The hub joins a motor shaft to the floating friction disc of its holding brake. The brake slips at about 20 N m, and that is the hub's worst load, in both directions.

The shaft seat is 24.98 across with a key 8 × 7 × 18 that stands 3 mm out of it. The hub goes on from the rear, between a circlip and a shaft shoulder 20.2 mm ahead of it. It must keep some end play, so that the clip always enters its groove.

The disc has 28 internal teeth of module 1.5. Measured forward from the circlip, it lies from −1.05 to 4.95 and moves by a fraction of a millimetre when the brake opens. The whole brake is slid over the hub from behind, with little to guide it. It runs dry. 3,000 a year.

With 28 teeth on a 42 mm pitch circle, 20 N m makes only 950 N in all, so plain C45 is enough. The blank is turned, the keyway broached, and the teeth are hobbed on the finished bore.

The hub is 20 long, which leaves 0.2 of end play. Only the rear 9 mm is toothed. The disc overhangs its end by 1.05 mm, and 4.95 mm of it lies on the hub. Ahead of the teeth the hub drops to a 37 mm neck. That is below the 38.25 root circle, so the hob runs out freely.

The key carries 20 / 0.0125 = 1.6 kN, about 53 MPa on 10 × 3 mm of straight flank. The neck still leaves 2.2 mm outside the keyway's corners.

A 1 mm bevel on the tooth tips at the rear end leads the disc on. The bore is chamfered at both ends, more at the front, toward the shoulder.

CAD program (build123d, mm):

```python
"""Brake hub."""

from math import acos, atan, cos, degrees, pi, radians, sin, tan
from build123d import *

BACKLASH = 0.05
HUB_TEETH = 28
HUB_MODULE = 1.5
HUB_L = 20
HUB_TEETH_L = 9
HUB_NECK_D = 37
KEY_W = 8
KEYWAY_DEPTH = 3.3
HUB_SEAT_D = 25


def slope(angle):
    return tan(radians(angle))


def polar(radius, angle):
    return radius * cos(radians(angle)), radius * sin(radians(angle))


def outline(points, plane=Plane.XY):
    """A polygon. A third number rounds that corner or, if negative, chamfers it."""
    with BuildSketch() as sketch:
        with BuildLine():
            Polyline([point[:2] for point in points], close=True)
        make_face()
        for x, y, size in (point for point in points if len(point) == 3 and point[2]):
            corner = sketch.vertices().sort_by_distance((x, y, 0))[0]
            fillet(corner, size) if size > 0 else chamfer(corner, -size)
    return plane * sketch.sketch


def section(points):
    """Half a section through the axis, from points (radius, z)."""
    return outline(points, Plane.XZ)


def gear_outline(teeth, module, pressure_angle=20, helix=0, shift=0, backlash=BACKLASH, depth=(1, 1.25)):
    """Involute teeth in the transverse plane, the first on +X."""
    pitch_r = teeth * module / cos(radians(helix)) / 2
    pressure = atan(slope(pressure_angle) / cos(radians(helix)))
    base_r, tip_r, root_r = pitch_r * cos(pressure), pitch_r + module * (depth[0] + shift), pitch_r - module * (depth[1] - shift)
    half = (pi / 2 + 2 * shift * slope(pressure_angle)) / teeth - backlash / 2 / pitch_r + tan(pressure) - pressure

    def flank(radius):
        roll = acos(min(base_r / radius, 1))
        return degrees(half - tan(roll) + roll)

    fillet_r = 0.3 * module
    start_r = root_r + fillet_r
    radii = [start_r + (tip_r - start_r) * k / 5 for k in range(6)]
    foot = min(flank(start_r) + degrees(0.8 * fillet_r / root_r), 170 / teeth)
    with BuildSketch() as sketch:
        with BuildLine():
            for k in range(teeth):
                mid = 360 * k / teeth
                for side in (-1, 1):
                    Spline(polar(root_r, mid + side * foot), *[polar(r, mid + side * flank(r)) for r in radii])
                ThreePointArc(polar(tip_r, mid - flank(tip_r)), polar(tip_r, mid), polar(tip_r, mid + flank(tip_r)))
                ThreePointArc(polar(root_r, mid + foot), polar(root_r, mid + 180 / teeth), polar(root_r, mid + 360 / teeth - foot))
        make_face()
    return sketch.sketch


with BuildPart() as hub:
    extrude(gear_outline(HUB_TEETH, HUB_MODULE), amount=HUB_TEETH_L, dir=(0, 0, 1))
    tip_r = HUB_MODULE * (HUB_TEETH + 2) / 2
    revolve(section([(tip_r - 2, -1), (tip_r + 1, -1), (tip_r + 1, 2)]), Axis.Z, mode=Mode.SUBTRACT)  # lead-in for the friction disc
    revolve(section([(0, HUB_TEETH_L), (HUB_NECK_D / 2, HUB_TEETH_L), (HUB_NECK_D / 2, HUB_L, -0.5), (0, HUB_L)]), Axis.Z)
    revolve(section([(0, 0), (HUB_SEAT_D / 2 + 0.3, 0), (HUB_SEAT_D / 2, 0.3), (HUB_SEAT_D / 2, HUB_L - 0.6), (HUB_SEAT_D / 2 + 0.6, HUB_L), (0, HUB_L)]), Axis.Z, mode=Mode.SUBTRACT)
    Box(HUB_SEAT_D / 2 + KEYWAY_DEPTH, KEY_W, HUB_L, align=(Align.MIN, Align.CENTER, Align.MIN), mode=Mode.SUBTRACT)

result = hub.part
```
